The drive electronics at the back of our robot joint need a cover that also takes away their heat. Dealers will remove it for repairs, and it must not go back on at a wrong angle.

Distances run rearward from the housing's rear face, which is 50 mm across. A plate 46.94 in diameter fills the first 3 mm; screw heads on it reach 5. The board is 42 across, from 11 to 12.6, with 5.4 mm round notches on a 42.5 circle at 55, 135, 225 and 315°. There the plate has 2.2 mm holes and the housing M2 threads, to be used 3.2 mm deep. At 270° the board has a tab out to radius 22. Under the board, socket legs reach 14.

A 7.9 × 5 plug enters from the side at 270°, centred at 8.5. The hot parts give their heat to a pad 10 × 15 × 3 against the board's rear, which should be squeezed by about a fifth.

The joint may end 25 mm behind the housing. 1,500 a year.

Heat decides the material: 6061-T6, turned hollow from bar, milled out between its lugs, and anodised black.

The inner floor lies 15 mm behind the housing, 2.4 from the board. That squeezes the 3 mm pad by 0.6 and leaves 1 mm under the socket's legs. With a 2 mm floor the cap is 17 long.

The mouth, bored to 47, slides over the plate, and its 1.5 mm rim bears on the housing. Further in, the wall is 1.7.

Four countersunk M2 × 20 screws run through solid lugs, 4.4 mm thick, that stand in the board's notches and merge into the wall with 3 mm fillets. The lugs stop 6 mm behind the housing, 1 mm clear of the plate's screw heads. One lug sits at 55° where 45° would be regular, so the cap goes on one way only.

The window is 8.5 × 5.6, which gives the plug 0.3 mm on every side.

The model, in FreeCAD:

```python
"""Rear cap. z = 0 is its outer rear face, and z runs forward to the housing's rear face at CAP_H; angles run anticlockwise as seen from the housing."""

import math
import FreeCAD as App
import Part
from FreeCAD import Vector

BODY_D = 50
CAP_H = 17
EDGE = 0.3
LEAD_IN = 0.5
M2_CLEAR = 2.2
SUNK_SEAT_D = 4.9
REAR_CIRCLE = 42.5
CAP_KEY = 10  # one screw and its lug stand so far out of step, and the cap goes on one way only
CAP_SCREW_ANGLES = [45 + CAP_KEY, 135, 225, 315]
CAP_BORE = 47
WINDOW_W, WINDOW_H, WINDOW_R, WINDOW_AT = 8.5, 5.6, 0.8, CAP_H / 2
CAP_FLOOR, POCKET_D, LUG_D, LUG_TOP, LUG_FILLET = 2, 46.6, 4.4, 11, 3


def polar(circle, angle, z=0):
    """The point at that angle on a circle of that diameter."""
    return Vector(circle / 2 * math.cos(math.radians(angle)), circle / 2 * math.sin(math.radians(angle)), z)


def chamfered(corners):
    """A half section's (diameter, z) points, from corners (diameter, z) and (diameter, z, chamfer)."""
    points = []
    for k, (d, z, *size) in enumerate(corners):
        for other in (corners[k - 1], corners[(k + 1) % len(corners)]) if size else ():
            share = size[0] / math.hypot((other[0] - d) / 2, other[1] - z)
            points.append((d + (other[0] - d) * share, z + (other[1] - z) * share))
        points += [] if size else [(d, z)]
    return points


def half_section(corners):
    """The face that a round piece is revolved from."""
    points = [Vector(d / 2, 0, z) for d, z in chamfered(corners)]
    return Part.Face(Part.makePolygon(points + points[:1]))


def fillet_arc(start, end, centre):
    """The short arc of a lug's fillet from start to end."""
    middle = centre + (start + end - centre * 2).normalize() * LUG_FILLET
    return Part.Arc(start, middle, end).toShape()


def pocket_face(z):
    """The pocket's outline, which runs round the inner side of each lug."""
    # each fillet's centre stands this far round from its lug
    to_fillet = POCKET_D / 2 - LUG_FILLET
    to_lug = REAR_CIRCLE / 2
    between = LUG_D / 2 + LUG_FILLET
    swing = math.degrees(math.acos((to_fillet**2 + to_lug**2 - between**2) / (2 * to_fillet * to_lug)))

    edges = []
    following = CAP_SCREW_ANGLES[1:] + [CAP_SCREW_ANGLES[0] + 360]
    for a, next_a in zip(CAP_SCREW_ANGLES, following):
        lug = polar(REAR_CIRCLE, a, z)
        c1 = polar(2 * to_fillet, a - swing, z)
        c2 = polar(2 * to_fillet, a + swing, z)
        p1 = polar(POCKET_D, a - swing, z)
        p2 = lug + (c1 - lug) * (LUG_D / 2 / between)
        p3 = lug + (c2 - lug) * (LUG_D / 2 / between)
        p4 = polar(POCKET_D, a + swing, z)
        edges += [
            fillet_arc(p1, p2, c1),
            Part.Arc(p2, polar(REAR_CIRCLE - LUG_D, a, z), p3).toShape(),
            fillet_arc(p3, p4, c2),
            Part.Arc(p4, polar(POCKET_D, (a + next_a) / 2, z), polar(POCKET_D, next_a - swing, z)).toShape(),
        ]
    return Part.Face(Part.Wire(edges))


CAP_SECTION = [(0, 0), (BODY_D, 0, LEAD_IN), (BODY_D, CAP_H, 0.2), (CAP_BORE, CAP_H, EDGE), (CAP_BORE, LUG_TOP), (0, LUG_TOP)]

cap = half_section(CAP_SECTION).revolve(Vector(0, 0, 0), Vector(0, 0, 1), 360)

# the board's room, with a solid lug under each screw
pocket = pocket_face(CAP_FLOOR).extrude(Vector(0, 0, LUG_TOP - CAP_FLOOR))
cap = cap.cut(pocket)

for angle in CAP_SCREW_ANGLES:
    place = polar(REAR_CIRCLE, angle)
    cap = cap.cut(Part.makeCylinder(M2_CLEAR / 2, LUG_TOP, place))
    cap = cap.cut(Part.makeCone(SUNK_SEAT_D / 2, M2_CLEAR / 2, (SUNK_SEAT_D - M2_CLEAR) / 2, place))

window = Part.makeBox(WINDOW_W, BODY_D, WINDOW_H, Vector(-WINDOW_W / 2, -BODY_D, WINDOW_AT - WINDOW_H / 2))
window = window.makeFillet(WINDOW_R, [e for e in window.Edges if abs(e.Length - BODY_D) < 1e-6])
cap = cap.cut(window)

result = cap.removeSplitter()
Part.show(result)
```
